A toy's gear train must slip when a child holds a wheel. The slipping happens between a nylon gear wheel and this part, which passes the torque on.

Requirements, with axial sizes from the wheel's back face:
- Both run on a fixed 2 mm steel pin, in silicone grease.
- The wheel has a round recess from 0.9 to 2.5 mm, open at the front. Its wall carries 12 notches, 7.1 mm from the axis at their bottoms and 6.63 mm at the crests, with 22° ramps both ways.
- From 2.5 mm on, this part drives a 38-tooth gear of module 0.5 and 20°, shifted by -0.25, at 11.95 mm centres. The ratio is 3.8:1. There is room up to 5.7 mm.
- It carries 12 mN m in normal running, slips at about 18 in either direction, and always before 36, where the motor stalls.
- It survives repeated slipping.
- 100,000 a year.

Torque has to pass through something springy that fits a recess 1.6 mm deep. I mould the spring and the pinion as one acetal piece; acetal on the wheel's nylon avoids rubbing like on like.

Two spokes end in four curved arms, two pointing each way round, so slip is the same in both directions. Each arm follows a 5.5 mm radius for 75° and ends in a round nose of 1 mm radius. The noses stand at whole multiples of the 30° notch pitch from one another, so all four click together.

To pass a crest a nose moves in by about 0.4 mm. The spoke holds the first 11° of an arm, so 64° are free to bend. An arm 1.05 mm wide and 1.6 mm thick needs about 2.8 N for that, at roughly 48 MPa. This is below acetal's yield of about 65 MPa, but high for a spring that clicks many thousands of times, so its life in slipping has to be tested. The slip torque depends on grease and has to be measured.

Above the arms stand ten teeth, 3.1 mm long, shifted by +0.25 to strengthen their roots. The 2.15 mm bore runs freely on the pin.

The part in FreeCAD (millimetres):

```python
"""Clutch pinion."""

import math
import FreeCAD as App
import Part
from FreeCAD import Vector

SHAFT_FREE = 2.2
MODULE = 0.5
PINION = 10
SHIFT = 0.25
BACKLASH = 0.1


def step(point, length, degrees):
    return (point[0] + length * math.cos(math.radians(degrees)), point[1] + length * math.sin(math.radians(degrees)))


GEAR_W = 2.2
PINION_W = 3.4
CLUTCH_W = 2.5
CLUTCH_WEB = 0.9
CLUTCH_NOSE = 1
NOTCH_R = 7.1
NOTCH_RAMP = 22
CLUTCH_ARM = (5.5, 75, 1.05)
SIDES = (1, -1)


def path(points, z):
    """Lines through the points; an entry of four numbers is an arc through the first two to the last two."""
    at, edges = lambda p: Vector(p[0], p[1], z), []
    for a, b in zip(points, points[1:] + points[:1]):
        start, end = at(a[-2:]), at(b[-2:])
        curve = Part.Arc(start, at(b[:2]), end) if len(b) == 4 else Part.LineSegment(start, end)
        edges.append(curve.toShape())
    return Part.Wire(edges)


def teeth(count, shift, z):
    """An involute outline of 20 degrees, with a tooth on +x."""
    pitch, angle = MODULE * count / 2, math.radians(20)
    base, root, tip = pitch * math.cos(angle), pitch - MODULE * (1.2 - shift), pitch + MODULE * (0.9 + shift)
    involute = lambda a: math.tan(a) - a
    half = lambda r: math.degrees((MODULE * (math.pi / 2 + 2 * shift * math.tan(angle)) - BACKLASH / 2) / (2 * pitch) + involute(angle) - involute(math.acos(min(base / r, 1))))
    foot, points = max(base, root), []
    for k in range(count):
        at = lambda r, side: step((0, 0), r, 360 * k / count + side * half(r))
        flank = [at(foot, -1), (*at((foot + tip) / 2, -1), *at(tip, -1)), at(tip, 1), (*at((foot + tip) / 2, 1), *at(foot, 1))]
        points += [at(root, -1), *flank, at(root, 1)] if root < base - 0.02 else flank
    return Part.Face(path(points, z))


def slot_arc(radius, angle, span, width, z):
    """A round-ended slot along an arc about the origin, span degrees to each side of the angle."""
    inner, outer = radius - width / 2, radius + width / 2
    start, end = angle - span, angle + span
    at = lambda r, degrees: step((0, 0), r, degrees)
    return Part.Face(path([
        (*step(at(radius, start), width / 2, start - 90), *at(outer, start)),
        (*at(outer, angle), *at(outer, end)),
        (*step(at(radius, end), width / 2, end + 90), *at(inner, end)),
        (*at(inner, angle), *at(inner, start)),
    ], z))


def make_clutch_pinion():
    """Four sprung arms, two for each way round, click out of the notches when a child holds a wheel or a leg."""
    ring, span, width = CLUTCH_ARM
    nose, top = NOTCH_R - CLUTCH_NOSE / math.cos(math.radians(NOTCH_RAMP)) + 0.02, GEAR_W + PINION_W
    height = CLUTCH_W - CLUTCH_WEB
    gear = Part.makeCylinder(3.3, height, Vector(0, 0, CLUTCH_WEB))
    parts = [Part.makeBox(2 * ring, 2 * width, height, Vector(-ring, -width, CLUTCH_WEB))]
    for angle in (0, 180):
        parts.append(slot_arc(ring, angle, span, width, CLUTCH_WEB).extrude(Vector(0, 0, height)))
        for s in SIDES:
            x, y = step((0, 0), nose, angle + s * span)
            parts.append(Part.makeCylinder(CLUTCH_NOSE, height, Vector(x, y, CLUTCH_WEB)))
    gear = gear.multiFuse(parts).removeSplitter()
    gear = gear.fuse(teeth(PINION, SHIFT, CLUTCH_W).extrude(Vector(0, 0, top - CLUTCH_W))).removeSplitter()
    return gear.cut(Part.makeCylinder((SHAFT_FREE - 0.05) / 2, top + 1)).removeSplitter()


result = make_clutch_pinion()
Part.show(result)
```
